A force sensor inside a robot joint ends in two separate wings that are screwed down onto soft plastic ledges, and its readings drift if the wings move against each other; a part is wanted between wings and ledges that ties them together under loads of up to 2.94 N m about any axis. Seen from above, with zero at the centre of the four 2.9 mm wing screws (15 mm apart in X, 45 mm in Y), the wings cover Y 20 to 26.3 on both sides and X ±13, in a nest 26.1 × 52.7 mm with corners of about 5 mm. A servo's 12 mm output boss and shaft come down at X 5, Y 0, two M2 screws for a circuit board pass at X 0, Y ±22.5, and the sensor's moving frame hangs 0.5 mm above the wings' underside; 36 a year, in dry air.

Stiffness in the plane is what counts, and height is scarce, so a flat steel plate fits the job. I cut it by laser from 1.5 mm stainless 316 and tumble off the burrs. Steel is about a hundred times as stiff as the nylon that would otherwise hold the wings apart.

The plate is an H. Two pads lie under the wings, and the same four screws clamp them, through 3.2 mm holes. Its outline is 25.8 × 52.4 mm, a little smaller than the nest, so that the sensor's own wings do the locating. A strip 10 mm wide joins the pads. A round cut of 14 mm diameter clears the servo's boss and bites into one side of the strip, which leaves 7.7 mm at the narrowest place. The plate is flat, so the sensor's frame keeps its 0.5 mm of free air. Two 2.4 mm holes let the board's screws through.

The part in FreeCAD (millimetres):

```python
"""Support bracket. Ties the wings together under the servo, so that the sensor's stiffness doesn't hang on the plastic casing.
The origin is on the axis of the servo's shaft; the centre of the four wing screws lies at X -5."""

import FreeCAD as App
import Part
from FreeCAD import Vector

CLEAR_S = 2.4
CLEAR_L = 3.2
SHAFT_HOLE = 14
SERVO_L = 40
SERVO_NOSE = 10.3
SERVO_MID = SERVO_NOSE - SERVO_L / 2
WING_X = (-18, 8)
WING_Y = (20, 26.3)
WING_R = 5
WING_SCREWS = (15, 45)
WING_MID, WING_L = sum(WING_X) / 2, WING_X[1] - WING_X[0]
SUPPORT_T, SUPPORT_W = 1.5, 10
AMP_SCREWS = [(WING_MID, side * WING_SCREWS[1] / 2) for side in (1, -1)]


def grid(dx, dy, x=0):
    return [(x + i * dx / 2, j * dy / 2) for i in (1, -1) for j in (1, -1)]


def plate(length, width, x=0):
    return Part.makeBox(length, width, SUPPORT_T, Vector(x - length / 2, -width / 2, 0))


def hole(diameter, x=0, y=0):
    return Part.makeCylinder(diameter / 2, SUPPORT_T + 2, Vector(x, y, -1))


def wings(inset=0.0, inner=WING_Y[0]):
    outline = plate(WING_L - 2 * inset, 2 * (WING_Y[1] - inset), WING_MID)
    corners = [e for e in outline.Edges if e.BoundBox.ZLength > SUPPORT_T / 2]
    outline = outline.makeFillet(WING_R - inset, corners)
    return outline.cut(plate(WING_L, 2 * inner, WING_MID))


support = wings(0.1, WING_Y[0] - 2)
support = support.fuse(plate(SUPPORT_W, 2 * WING_Y[0], SERVO_MID)).removeSplitter()

holes = [hole(SHAFT_HOLE)]
holes += [hole(CLEAR_L, x, y) for x, y in grid(*WING_SCREWS, WING_MID)]
holes += [hole(CLEAR_S, x, y) for x, y in AMP_SCREWS]
support = support.cut(holes)

result = support
Part.show(result)
```
